- Lets an electrician free a door catch from outside with a flat screwdriver, and with nothing else. It is also the catch's pivot.
- Datum: the door's outer face, z positive inward.
- Door: 1.52 mm steel with an 8.2 mm round hole.
- Catch: 2.28 mm plate with an 8.2 mm hole that has flats 6.4 mm apart. Its front face must run at z 1.92, clear of the door.
- The stud turns 10° with the catch. At the end of the turn the return spring resists with about 10 N x 40 mm = 0.4 N m.
- The catch has to come off for repair, from inside the door.
- Indoor use, door powder coated.
- Yearly need: 2,000, one per unit.

Everything here except the flats and the slot is round, so I turn the stud from free-cutting steel and part it in the same chucking. The flats and the slot are milled, and the piece is zinc plated.

The head, 11 mm across and 3 mm thick, covers the door's hole. Its slot is 1.2 mm wide and 1.6 mm deep, which leaves 1.4 mm of metal beneath it. A round head gives fingers no grip for turning, and the slot is too narrow for a coin: a US dime is 1.35 mm thick and would go into a slot of 1.6 mm, but not into this one. A screwdriver blade of 1 mm fits.

Behind the head, a round neck of 8 mm turns in the door. It is 1.92 mm long for a 1.52 mm sheet, which leaves 0.4 mm behind the door. There the flats begin, 6.2 mm apart. The step they leave is a shoulder 0.2 mm in front of the catch, and the flats carry the turning torque.

After 2.48 mm, 0.2 mm more than the catch's thickness, comes a groove of 5 mm diameter for a standard E-clip. The clip comes off from inside.

Between the head and the clip there are 4.4 mm for 1.52 mm of door and 2.28 mm of catch, so without a washer the stud has 0.6 mm of end play. The shoulder alone doesn't hold the catch off the door: pushed forward, the catch takes the stud along and rubs on the sheet. The return spring also pulls 5.6 mm behind the middle of the catch's plate, which tips the catch's lower end, 36 mm below the stud, toward the door. A flat washer would have to leave some play, and 0.3 mm of play at the clip lets that end down by 0.7 mm.

So I put a wave washer on the neck between the two: 8.2 mm bore, 14 mm across, three waves of 0.15 mm spring strip, 0.85 mm high. In the 0.45 mm or so that the door's paint leaves, it presses with about 20 N and holds the catch back against the clip. At the clip's rim, 5.5 mm out, that gives 110 N mm against the spring's 10 N x 5.6 mm = 56 N mm. The catch's face then runs at z 2.12, which is 0.2 mm behind the 1.92 asked for. A groove 0.2 mm nearer the head would mend that, but leave the washer only 0.25 mm, and the tolerances of the two sheets can use up what that has over its strip. The catch's play on the handle's horn grows from 0.8 to 1 mm, still less than the door latch's 1.2 mm.

The part in build123d (millimetres):

```python
"""Release stud."""

from build123d import *

SHEET = 1.52
PLATE = 2.28
PLAY = 0.2
COLLAR_D = 11
JOURNAL_D, JOURNAL = 6, PLATE + PLAY
GROOVE_D, GROOVE, STUD_TIP = 5, 0.75, 1.5  # for DIN 6799 size 5
RELEASE_D, RELEASE_HEAD, RELEASE_FLATS, RELEASE_SLOT = 8, 3, 6.2, (1.2, 1.6)  # the slot is too narrow for a coin
CATCH_Y = SHEET + 2 * PLAY  # the length of the release stud's neck; a wave washer on it holds the catch against the clip


def turned(*profile):
    """A solid of revolution about z from (diameter, z) pairs."""
    with BuildPart() as part:
        with BuildSketch(Plane.XZ):
            Polygon(*[(d / 2, z) for d, z in profile], align=None)
        revolve(axis=Axis.Z)
    return part.part


def clip_end(z, d=JOURNAL_D):
    """Profile from the root of a journal at z, past its E-clip groove, to the axis."""
    groove, end = z + JOURNAL, z + JOURNAL + GROOVE + STUD_TIP
    return [(d, z), (d, groove), (GROOVE_D, groove), (GROOVE_D, groove + GROOVE),
            (JOURNAL_D, groove + GROOVE), (JOURNAL_D, end - 0.3), (JOURNAL_D - 0.6, end), (0, end)]


with BuildPart() as stud:
    add(turned((0, -RELEASE_HEAD), (COLLAR_D - 1, -RELEASE_HEAD), (COLLAR_D, 0.5 - RELEASE_HEAD), (COLLAR_D, 0),
               (RELEASE_D, 0), *clip_end(CATCH_Y, RELEASE_D)))
    with Locations((0, 0, CATCH_Y + 5)), GridLocations(RELEASE_FLATS + 4, 0, 2, 1):
        Box(4, 10, 10, mode=Mode.SUBTRACT)
    with Locations((0, 0, -RELEASE_HEAD)):
        Box(RELEASE_SLOT[0], 2 * COLLAR_D, 2 * RELEASE_SLOT[1], mode=Mode.SUBTRACT)

result = stud.part
```
